- One of a pair that hangs an aircraft's body from its wing tubes. Eight a year.
- Datum: rear face of the front frame; y runs aft, z up from the bolt line.
- Fits between two upright plywood frames 219 mm apart. One M8 bolt comes through each frame at z 0, in a metal bush that bears on the rib's end.
- Main wing tube sleeve: 54 mm outside, bonded in, centre at y 39.3, z 46.4.
- Rear wing tube: ground to 19.9 mm outside, bonded in, centre at y 188.9, z 34.9.
- Both tubes cross at right angles to the rib.
- Load: 1.83 kN upward from the main tube at 3.8 g. The rear tube only stops the wing from twisting.
- Salt air and damp inside the body.

Both tube bores set the wing's angle, so they should be cut in one clamping with the end faces. That means milling, from 15 mm plate of 6061-T6. The thickness gives the glue a long seat round each tube and leaves metal round an M8 thread in the end faces.

The rib is 100 mm high. Above the main sleeve 8.5 mm of metal remains. A 92 × 76 mm window between the bores takes out idle weight and leaves 12 mm straps above and below.

The main tube sits 39 mm from the front frame, so the front bolt takes 82% of the load, 1.5 kN. On the M8 core that is under 50 MPa. Threads are 22 mm deep, because aluminium needs more length than steel. The main bore is 0.1 mm over its sleeve, and the 20 mm rear bore as much over its tube, for the adhesive. A mirrored rib isn't needed: the same one fits both sides.

The part in OpenSCAD (millimetres):

```openscad
// Centre rib, drawn where it sits along and above the aircraft: the brief's datum is at y 1662, z 816.

$fn = 96;
eps = 0.01;

MAIN_PLY = 12;
SPAR_FRAME = 1650;
FIREWALL = 1881;
INCIDENCE = 4;
WING = [1735, 842];  // y, z on the chord plane, at the main spar
CENTRE_SLEEVE_D = 54;
REAR_JOINER_D = 20;
JOINER_AT = [-35, 18];
REAR_JOINER_AT = [115, 17];
CENTRE_RIB_THICK = 15;
CENTRE_RIB_Z = [798, 898];
CENTRE_BOLT_Z = 816;
CENTRE_BOLT_D = 8;
CENTRE_BOLT_PITCH = 1.25;
CENTRE_BOLT_DEPTH = 28;
CENTRE_BOLT_TAPPED = 22;  // length of thread

CENTRE_RIB_Y = [SPAR_FRAME + MAIN_PLY, FIREWALL];
CENTRE_RIB_WINDOW_AT = [1784, 848];  // y, z
CENTRE_RIB_WINDOW = [92, 76];        // length, height
CENTRE_RIB_WINDOW_R = 14;            // corner radius
CENTRE_RIB_SEATS = [[JOINER_AT, CENTRE_SLEEVE_D + 0.1], [REAR_JOINER_AT, REAR_JOINER_D]];

// Goes down from the origin; a thread has its core hole below it.
module tapped_bore(d, pitch, depth, tapped) {
    translate([0, 0, -tapped])
        cylinder(d = d, h = tapped + eps);
    translate([0, 0, -depth])
        cylinder(d = d - pitch, h = depth + eps);
}

module rounded_rectangle(size, r) {
    offset(r = r)
        square([size[0] - 2 * r, size[1] - 2 * r], center = true);
}

// Side view: x is the aircraft's y, y its z.
module rib_profile() {
    difference() {
        translate([CENTRE_RIB_Y[0], CENTRE_RIB_Z[0]])
            square([CENTRE_RIB_Y[1] - CENTRE_RIB_Y[0], CENTRE_RIB_Z[1] - CENTRE_RIB_Z[0]]);
        translate(CENTRE_RIB_WINDOW_AT)
            rounded_rectangle(CENTRE_RIB_WINDOW, CENTRE_RIB_WINDOW_R);
        translate(WING)
            rotate(-INCIDENCE)
                for (seat = CENTRE_RIB_SEATS)
                    translate(seat[0])
                        circle(d = seat[1]);
    }
}

difference() {
    rotate([90, 0, 90])
        linear_extrude(height = CENTRE_RIB_THICK, center = true)
            rib_profile();
    // bolt holes in the front and rear ends
    for (end = [[CENTRE_RIB_Y[0], 90], [CENTRE_RIB_Y[1], -90]])
        translate([0, end[0], CENTRE_BOLT_Z])
            rotate([end[1], 0, 0])
                tapped_bore(CENTRE_BOLT_D, CENTRE_BOLT_PITCH, CENTRE_BOLT_DEPTH, CENTRE_BOLT_TAPPED);
}
```
